A robot's track motor drives its axle through one pair of gears. Design the small one; the large one will be cut to match your teeth.

The shafts are parallel, 72 mm apart, and the axle turns at half the motor shaft's speed. The motor shaft is 16 mm in diameter and 17.7 mm long from a 20 mm shoulder. It has a key 5 mm wide that stands 2 mm proud, and an M5 thread in its end. Two legs of the motor's bracket pass beside the gear, 29 mm from the shaft's axis.

Torque on this shaft is 17 N·m rated and 35 N·m for seconds, at 120 rpm in both directions, greased, inside a sealed hull. Steering reverses it often. 60 a year.

A 2:1 pair on 72 mm centres fixes the pitch diameter at 48 mm. Module 2 gives 24 teeth, well above the number at which teeth are undercut. The outside diameter is 52 mm, 3 mm clear of the bracket's legs.

At 35 N·m the tooth force is 35/0.024 = 1,460 N. Over an 18 mm face that bends the teeth with about 1,460/(18 × 2 × 0.34) = 119 MPa. Contact pressure comes to about 750 MPa, and this is what calls for hardened steel. I use 42CrMo4: turned, hobbed, broached and hardened, with the bore ground last so that it fits the shaft after any distortion.

The face is 0.3 mm longer than the shaft, so a washer under the M5 screw clamps the gear against the shoulder and not the shaft's end. The 5 mm keyway reaches 10.3 mm from the axis and leaves 11 mm of steel below the teeth.

The part in CadQuery (millimetres):

```python
"""Pinion. The shaft's axis is z, and the end that meets its 20 mm shoulder lies at z = 144."""

from math import acos, cos, pi, radians, sin, tan
import cadquery as cq

GEAR_IN, GEAR_W = 144, 18
MODULE = 2
PINION_TEETH = 24
BACKLASH = 0.1
PINION_SHAFT = 16
MOTOR_KEY = 5
MOTOR_KEY_PROUD = 2.3
PINION_KEYWAY = PINION_SHAFT / 2 + MOTOR_KEY_PROUD


def tooth_gaps(teeth):
    """The gaps between involute teeth of 20 degrees, with a tooth on +x."""
    pitch, base = MODULE * teeth / 2, MODULE * teeth / 2 * cos(radians(20))
    root, tip = pitch - 1.25 * MODULE, pitch + MODULE + 0.3
    involute = lambda r: tan(acos(min(base / r, 1))) - acos(min(base / r, 1))
    half = lambda r: (pi * MODULE / 2 + BACKLASH) / 2 / pitch - involute(pitch) + involute(r)
    at = lambda r, a: cq.Vector(r * cos(a), r * sin(a), 0)
    foot = root + 0.45 * MODULE
    radii = [foot + (tip - foot) * k / 5 for k in range(6)]
    edges = []
    for s in (-1, 1):
        flank = cq.Edge.makeSpline([at(r, s * half(r)) for r in radii])
        fillet = cq.Edge.makeTangentArc(
            at(foot, s * half(foot)), flank.tangentAt(0) * -1, at(root, s * half(foot) * 0.2)
        )
        edges += [flank, fillet]
    edges.append(cq.Edge.makeLine(at(root, -half(foot) * 0.2), at(root, half(foot) * 0.2)))
    edges.append(cq.Edge.makeLine(at(tip, -half(tip)), at(tip, half(tip))))
    gap = cq.Solid.extrudeLinear(cq.Wire.assembleEdges(edges), [], cq.Vector(0, 0, GEAR_W))
    return (
        cq.Workplane("XY", origin=(0, 0, GEAR_IN))
        .polarArray(0, 180 / teeth, 360, teeth)
        .eachpoint(lambda loc: gap.moved(loc), True)
    )


blank = (
    cq.Workplane("XY", origin=(0, 0, GEAR_IN))
    .circle(MODULE * (PINION_TEETH + 2) / 2)
    .circle((PINION_SHAFT + 0.03) / 2)
    .extrude(GEAR_W)
    .edges("%CIRCLE")
    .chamfer(0.5)
)

keyway = cq.Workplane("XY", origin=(0, 0, GEAR_IN)).box(
    PINION_KEYWAY, MOTOR_KEY, GEAR_W, centered=(False, True, False)
)

result = blank.cut(tooth_gaps(PINION_TEETH)).cut(keyway)
```
